The motor controller of a spray drone sits in a round pod that is open below, with a plain 88 mm bore, and needs a removable lid that keeps out spray and the rinsing hose. Three M3 threaded hexagon pillars, 5.5 mm across flats, end 1.4 mm inside the pod's rim, 37.5 mm from the centre at 90°, 210° and 330° from the arm's outward line. On four of the six pods a nozzle tube of about 0.1 kg, reaching 200 mm down, hangs from the lid by a 35 mm flange with M3 x 6 screws 13.5 mm to each side, square to the arm; the flange is 3 mm thick, a hose runs 10 mm below the pod's rim, and the yearly need is 1,800.

A round lid that seals in a bore is a turned part, here in 6061-T6. I make one lid for all six pods, with or without a nozzle.

It is a dish 87.8 mm across with a 2 mm floor, which bears on the three pillars. The rim is 5 mm high, to carry an O-ring of 1.5 mm cord in a groove with an 85.6 mm floor. The gap to the bore there is 1.2 mm, so the cord is squeezed 20%. Behind the groove 1.5 mm of metal remains.

The nozzle's screws need more thread than a 2 mm floor gives, and must not open the pod. A 35 mm pad, 4 mm thick, stands on the underside and gives 4 mm of M3 thread in blind holes, with 1.2 mm of metal left over their flat ends as drawn. The 118° point of a common 2.5 mm drill takes 0.75 mm of that, and the 0.45 mm left still keeps the pod closed. The pad ends 4.6 mm below the pod's rim, clear of the hose. The three 3.4 mm cover holes do go through, so their screws are bedded in sealant.

The model, in CadQuery:

```python
"""Pod cover. The holes for a drop mount are blind."""

import math
import cadquery as cq

CLEAR = {3: 3.4, 4: 4.5, 5: 5.5, 6: 6.6}
PITCH = {3: 0.5, 4: 0.7, 5: 0.8, 6: 1}
LEAD_IN = 0.5
POD_D = 92
POD_WALL = 2
ESC_SCREW_R = 37.5
COVER_T, COVER_PLAY, COVER_RIM, COVER_RIM_H, COVER_PAD_T, COVER_THREAD = 2, 0.2, 2.6, 5, 4, 4
COVER_RING_Z = 2.8
COVER_GROOVE = (85.6, 2)
MOUNT_FLANGE = 35
MOUNT_SCREW_R = 13.5


def polar(r, angle):
    return r * math.cos(math.radians(angle)), r * math.sin(math.radians(angle))


COVER_SCREWS = [polar(ESC_SCREW_R, a) for a in (210, 90, 330)]  # face down in the pod, with its supply pads toward the arm
MOUNT_SCREWS = [(0, s * MOUNT_SCREW_R) for s in (1, -1)]


def turned(profile):
    """A solid about z from its corners (radius, z)."""
    return cq.Workplane("XZ").polyline(profile).close().revolve(360, (0, 0, 0), (0, 1, 0))


def holes(places, d, depth, z=0):
    return cq.Workplane("XY", origin=(0, 0, z)).pushPoints(places).circle(d / 2).extrude(depth)


def cover_profiles():
    """The outside from the pad, and the dish from its rim; z = 0 is the underside."""
    r, pad = (POD_D - COVER_PLAY) / 2 - POD_WALL, MOUNT_FLANGE / 2
    outside = [(pad - LEAD_IN, -COVER_PAD_T), (pad, LEAD_IN - COVER_PAD_T), (pad, 0), (r - LEAD_IN, 0), (r, LEAD_IN), (r, COVER_RIM_H - LEAD_IN), (r - LEAD_IN, COVER_RIM_H)]
    return outside, [(r - COVER_RIM, COVER_RIM_H), (r - COVER_RIM, COVER_T), (0, COVER_T)]


outside, dish = cover_profiles()
groove = (
    cq.Workplane("XY", origin=(0, 0, COVER_RING_Z - COVER_GROOVE[1] / 2))
    .circle(POD_D / 2)
    .circle(COVER_GROOVE[0] / 2)
    .extrude(COVER_GROOVE[1])
)

result = (
    turned([(0, -COVER_PAD_T), *outside, *dish])
    .cut(groove)
    .cut(holes(COVER_SCREWS, CLEAR[3], COVER_T))
    .cut(holes(MOUNT_SCREWS, 3, COVER_THREAD, -COVER_PAD_T))
    .cut(holes(MOUNT_SCREWS, 3 - PITCH[3], COVER_THREAD + 0.8, -COVER_PAD_T))
)
```
